A hand lever on a pump head turns this shaft, and an eccentric on its rear end lifts the tube clamp. Measure z from the head's rear face.
- Bearing: a plain 10 mm bore in a plastic block, z 10.1 to 39.4, broken from z 30.2 to 36.8 by the slot in which the lever swings. The shaft mustn't stand out in front.
- Behind the block it passes a slot 10.5 wide, from z 10 to 6.5.
- Eccentric: 5.5 thick, z 0.5 to 6, with a 5.00 mm square hole. It needs a fixed angle to the lever, throw at 90°, and a grip that holds it endways too.
- Lever: 6 mm rod at z = 33.5, ending in 6.5 mm of M5 thread and neck below a shoulder. It must come out for service.
- Loads: 175 N across the shaft at z = 4; 10 N on the lever, 56 from the axis.
- Wiped with ethanol, no grease; 3,000 yearly.

It is a turned part with a milled square and one cross hole, so I use 303 stainless, which machines freely and needs no plating.

The body is 9.96 mm, a running fit in the 10 mm bore, and ends flush at z = 39.4. The whole shaft is 38.9 mm long.

The rear 5.5 mm is a 5.03 mm square. Pressed 0.03 mm tight into the eccentric, it fixes the angle and holds endways without a screw. The step to the round body is the stop. The square is strong enough: the load acts 2 mm from its root, so bending is 175 × 2 / 20.8 = 17 MPa, and the lever's 560 N mm adds about 22 MPa in torsion.

The cross hole is parallel to two of the flats, which sets the throw square to the lever. It is tapped M5, with a 6 mm bore down to 2.5 mm from the axis. The lever's shoulder seats there, and its thread ends 1 mm inside the far surface.

CAD program (CadQuery, mm):

```python
"""Camshaft. Here z = 0 is its rear end, 0.5 in front of the head's rear face."""

import cadquery as cq

BACK_Z = 10
FRONT_Z = 40
PLAY = 0.2
CAM_D = 9.96
CAM_STUB = 7
CAM_SQUARE = 5
CAM_Z = 0.5
ECCENTRIC_T = 5.5
SQUARE_TIGHT = 0.03
LEVER_D = 6
LEVER_TAIL = 4
LEVER_Z = 33.5
LEVER_THREAD = 5
LEVER_SHOULDER = 6.5
BLOCK_Z = (BACK_Z + PLAY / 2, FRONT_Z - 3 * PLAY)
CAM_L = BLOCK_Z[1] - CAM_Z

square = cq.Workplane("XY").rect(CAM_SQUARE + SQUARE_TIGHT, CAM_SQUARE + SQUARE_TIGHT).extrude(ECCENTRIC_T)
journal = cq.Workplane("XY", origin=(0, 0, ECCENTRIC_T)).circle(CAM_D / 2).extrude(CAM_L - ECCENTRIC_T)
lever = cq.Workplane("YZ", origin=(LEVER_SHOULDER - LEVER_TAIL, 0, LEVER_Z - CAM_Z))

shaft = (
    cq.Workplane("XY")
    .circle(CAM_STUB / 2)
    .extrude(ECCENTRIC_T)
    .faces("<Z")
    .edges()
    .chamfer(0.8)
    .intersect(square)  # sets the throw square to the lever
    .union(journal)
    .faces(">Z")
    .edges()
    .chamfer(0.5)
    .cut(lever.circle(LEVER_D / 2).extrude(CAM_D))
    .cut(lever.circle(LEVER_THREAD / 2).extrude(-CAM_D))  # M5
)

result = shaft
```
